Four small fixings per instrument, 1,200 a year, hold the edges of painted steel covers in place, and one shape should do both of the jobs. Two lie on a base plate and tie the front sill to it: taking the axis of an M4 thread in the plate as datum, the plate ends 5 mm ahead, and the sill's inner wall is an arc of radius 20.5 whose centre is 5.2 mm ahead and 8.5 mm above the plate's top. The other two are fixed inside the rear cover's flat side and reach behind the front cover's side, across a 0.4 mm seam, so that the edges stay flush when someone leans on them.

A flat tongue suits both places. I cut it by laser from 1.5 mm steel, the same as the covers, so it welds to them without trouble. It is 20 mm wide and 31.9 mm long, with 2 mm corner radii.

On the base plate, its front edge lies 23.9 mm ahead of the hole. There its lower edge just touches the sill's curved wall, and the small wedge above it takes the weld. The 5 mm hole gives an M4 screw 1 mm of float for the welded cover's tolerance, and 5.5 mm of steel remain behind it.

At the seam, the tongue is fixed with its hole 8 mm behind the rear cover's edge. The hole then serves for a plug weld, and 15.9 mm stand out to slip behind the front cover. No bend is needed in either place.

The model, in OpenSCAD:

```openscad
// Cover lug.

$fn = 96;

CLEAR_4 = 4.5;
SHEET = 1.5;
FLOOR = 24;
FRONT_C = [-314, 169];
FRONT_R = 800;
FRONT_ARC = [27.8, -8.8];
CHIN_R = 22;
LUG_X = 449;
LUG_BACK = 8;
LUG_W = 20;
BASE_T = 12;
BASE_Z = FLOOR + SHEET + BASE_T;
eps = 0.01;

function way(angle) = [cos(angle), sin(angle)];

function arc_x(z, centre = FRONT_C, r = FRONT_R) =
    centre.x + sqrt(r * r - pow(z - centre.y, 2));

// Where the front's tangent at angle a reaches the height z.
function front_level(a, z) =
    let (p = FRONT_C + way(a) * FRONT_R)
    [p.x - (z - p.y) * tan(a), z];

CHIN = front_level(FRONT_ARC[1], FLOOR);
chin_centre = [CHIN.x - CHIN_R * tan(45 + FRONT_ARC[1] / 2), FLOOR + CHIN_R];
lug_front = arc_x(BASE_Z, chin_centre, CHIN_R - SHEET) - LUG_X;

module lug() {
    difference() {
        linear_extrude(SHEET)
            offset(r = 2) offset(delta = -2)
                translate([-LUG_BACK, -LUG_W / 2])
                    square([LUG_BACK + lug_front, LUG_W]);
        translate([0, 0, -eps])
            cylinder(r = CLEAR_4 / 2 + 0.25, h = SHEET + 2 * eps);
    }
}

lug();
```
